This is the fixed core of a small outrunner motor, 12,000 a year. Heights are in mm from the arm's top face, with x pointing outward along the arm.

M3 screws rise through the arm on a 16 circle at -45°, 45° and 135°. On arms of the other hand they are at 45°, -45° and -135°, and one part must serve both. They reach 3.5 above the arm.

A wound stator with an 11.04 bore sits from 6.5 to 13.5; its windings hang down to 5.4, outside a 13.2 circle. Two 684 bearings (4 × 9 × 4) start at 1.9 and 9.5. The lower one pushes upward with 18 N of thrust, and peak torque is 0.22 N m. The rotor's rim turns at 4.5 high and 13.9 radius. Three leads of 1.7 diameter leave inward, toward -x, close to the arm.

Bearings and stator must share one axis, so the column is turned from 6061-T6 bar and the legs are milled afterwards.

The column is 11 mm across. The bearing seats are 8.99 mm, a light press on 9 mm rings; the upper one leaves a wall of 1 mm. Between them the bore narrows to 7.6 mm, and that shoulder takes the thrust from the lower bearing. A 12.6 mm step at 6.5 mm carries the stator.

Four tapped legs suit both screw patterns, with one left empty on each arm. They are 3.4 mm high, which is the thread length and stays 1.1 mm under the rotor's rim. The three screws in use are not evenly spread: their centre lies 5.3 mm from the middle one and 8.4 mm from the other two. Peak torque loads those two most, with 220 × 8.4 / (5.3² + 2 × 8.4²) = 11 N each.

The leads drop through a 7 × 2.8 mm slot and leave under a small bridge, through a way 6 mm wide.

The part in FreeCAD (millimetres):

```python
"""Motor base."""

from math import atan2, cos, radians, sin, tan
import FreeCAD as App
import Part
from FreeCAD import Vector

SIDES = (-1, 1)
FOOT_R = 8
LEG_W, LEG_H, LEG_BLEND_R = 5.4, 3.4, 3
GUARD_X, LEAD_SLOT_X, LEAD_SLOT, LEAD_WAY = -11, -7.9, (7, 2.8), (6, 2.2)
HUB_D, COLUMN_D, SHOULDER_D = 12.6, 11, 7.6
BEARING_D = 9
BEARING_W = 4
STATOR_H = 7
STATOR_Z = 6.5
STATOR_TOP = STATOR_Z + STATOR_H
LOW_BEARING_Z, TOP_BEARING_Z = 1.9, STATOR_TOP - BEARING_W
LEAD_IN = 0.3
SEAT_BORE = BEARING_D - 0.01


def outline(corners):
    """The face inside anticlockwise corners (x, y, radius)."""
    points, bends = [Vector(x, y, 0) for x, y, _ in corners], []
    for k, (point, (_, _, radius)) in enumerate(zip(points, corners)):
        into, out = (point - points[k - 1]).normalize(), (points[(k + 1) % len(points)] - point).normalize()
        turn = atan2(into.cross(out).z, into.dot(out))
        outward = (into + out).normalize().cross(Vector(0, 0, 1))
        way = 1 if turn > 0 else -1
        reach, rise = radius * tan(abs(turn) / 2), radius * (1 / cos(turn / 2) - 1)
        bends.append((point - into * reach, point - outward * (way * rise), point + out * reach))
    edges = []
    for before, (start, middle, end) in zip(bends[-1:] + bends, bends):
        edges.append(Part.LineSegment(before[2], start).toShape())
        edges.append(Part.Arc(start, middle, end).toShape())
    return Part.Face(Part.Wire(edges))


def turned(x, y, angle):
    return x * cos(radians(angle)) - y * sin(radians(angle)), x * sin(radians(angle)) + y * cos(radians(angle))


def half_section(*points):
    """The closed profile (radius, z) of a turned piece."""
    corners = [Vector(r, 0, z) for r, z in points]
    return Part.Face(Part.makePolygon(corners + corners[:1]))


def slot(x, length, width):
    """The face of a round-ended slot along y, centred on (x, 0)."""
    r, c = width / 2, (length - width) / 2
    a, b = Vector(x + r, -c, 0), Vector(x + r, c, 0)
    d, e = Vector(x - r, c, 0), Vector(x - r, -c, 0)
    return Part.Face(Part.Wire([
        Part.LineSegment(a, b).toShape(),
        Part.Arc(b, Vector(x, c + r, 0), d).toShape(),
        Part.LineSegment(d, e).toShape(),
        Part.Arc(e, Vector(x, -c - r, 0), a).toShape(),
    ]))


def base_plan():
    """Four legs, and between the inner two the guard that bridges the leads."""
    reach, half, crotch = FOOT_R + LEG_W / 2, LEG_W / 2, LEG_W / 2 / sin(radians(45))
    tip = lambda angle: [(*turned(reach, s * half, angle), half - 0.1) for s in SIDES]
    hollow = lambda angle: (*turned(crotch + 2, 0, angle), LEG_BLEND_R)
    heel = turned(reach, -half, 135)
    return [*tip(-45), hollow(0), *tip(45), hollow(90), (*heel, half - 0.1), (GUARD_X, 4.6, 3), (GUARD_X, -4.6, 3),
            (heel[0], -heel[1], half - 0.1), hollow(-90)]


seat, web = SEAT_BORE / 2, SHOULDER_D / 2

legs = outline(base_plan()).extrude(Vector(0, 0, LEG_H))
hub = Part.makeCylinder(HUB_D / 2, STATOR_Z)
column = Part.makeCylinder(COLUMN_D / 2, STATOR_TOP)
column = column.makeChamfer(LEAD_IN, [e for e in column.Edges if e.CenterOfMass.z > STATOR_TOP - 0.01])
base = legs.multiFuse([hub, column]).removeSplitter()

bore = half_section((0, 0), (seat + LEAD_IN, 0), (seat, LEAD_IN), (seat, LOW_BEARING_Z + BEARING_W), (web, LOW_BEARING_Z + BEARING_W),
                    (web, TOP_BEARING_Z), (seat, TOP_BEARING_Z), (seat, STATOR_TOP - LEAD_IN), (seat + LEAD_IN, STATOR_TOP),
                    (0, STATOR_TOP)).revolve(Vector(0, 0, 0), Vector(0, 0, 1), 360)
base = base.cut(bore)
for angle in (45, 135, 225, 315):
    base = base.cut(Part.makeCylinder(3 / 2, LEG_H, Vector(*turned(FOOT_R, 0, angle), 0)))
base = base.cut(slot(LEAD_SLOT_X, *LEAD_SLOT).extrude(Vector(0, 0, LEG_H)))
base = base.cut(Part.makeBox(5, *LEAD_WAY, Vector(LEAD_SLOT_X - 5, -LEAD_WAY[0] / 2, 0)))

result = base.removeSplitter()
Part.show(result)
```
